The front of a floor-cleaning robot rolls on a single small roller in a swivelling housing, over hard floors and short carpet, among dust and hair. It turns on a fixed 3 mm steel pin whose axis is 10 mm above the floor; the housing's cheeks stand 8.4 mm to either side of the middle, its end walls 11 mm from the pin and its roof 21.5 mm above the floor. The load reaches 17 N, half the weight of the robot with full water, at up to 0.3 m/s, and 100,000 are needed a year.

A pin 10 mm above the floor fixes the diameter at 20 mm. I make the roller 16 mm wide, which leaves 0.4 mm at each cheek. The tread is a barrel: it touches the floor near its middle, so it scrubs less when the housing swivels, and the rim's ends stay clear of the floor. If its two halves simply met at 20 mm, they would leave a ridge of 166° at the crown, and the roller would run on that ridge. So the crown has a radius of 12 mm. The halves are drawn to meet 0.17 mm further out, which the radius takes off again, so the diameter stays 20 mm. Any flash must be trimmed there.

PA6 runs on the steel pin without a bush. At 17 N the pressure is 17 / (3 × 16) = 0.35 MPa, at about 290 rpm. The bore is 3.2 mm, loose enough for some dust.

A solid barrel would sink in the mould, so hub and rim are joined by a 2 mm web in the middle plane and hollowed from both sides. The hub stands 0.6 mm beyond the rim at each end, so that only the small hub rubs on a cheek. Both halves are alike, and the mould parts at the crown.

The model, in build123d:

```python
"""Caster roller, stood on end: z is the pin's axis, and the origin is the roller's middle, 10 mm above the floor in use."""

from build123d import *

CASTER_D = 20
CASTER_W = 16


def outline(points, grow=0):
    """A polygon; a third figure rounds that corner."""
    area = sum(a[0] * b[1] - a[1] * b[0] for a, b in zip(points, [*points[1:], points[0]]))
    points = points if area > 0 else points[::-1]
    with BuildSketch() as s:
        Polygon(*[p[:2] for p in points], align=None)
        for x, y, r in (p for p in points if len(p) == 3):
            fillet(s.vertices().sort_by_distance((x, y, 0))[0], r)
        if grow:
            offset(amount=grow, kind=Kind.INTERSECTION)
    return s.sketch


def turned(profile, at=((0, 0),), mode=Mode.ADD):
    """Revolves a profile of (radius, z) about upright axes."""
    solid = Solid.revolve(outline(profile).face().moved(Plane.XZ.location), 360, Axis.Z)
    solids = [solid.moved(Location(p)) for p in at]
    if mode != Mode.PRIVATE:
        add(solids, mode=mode)
    return solids


r, half = CASTER_D / 2, CASTER_W / 2
quarter = [(1.6, half), (3.3, half), (3.5, 1), (r - 3.6, 1), (r - 3.4, half - 0.6), (r - 1.6, half - 0.6), (r - 0.5, half / 2, 12)]
with BuildPart() as p:
    turned([*quarter, (r + 0.17, 0.0, 12), *[(q[0], -q[1], *q[2:]) for q in quarter[::-1]]])  # rounding brings the crown back to r

result = p.part
```
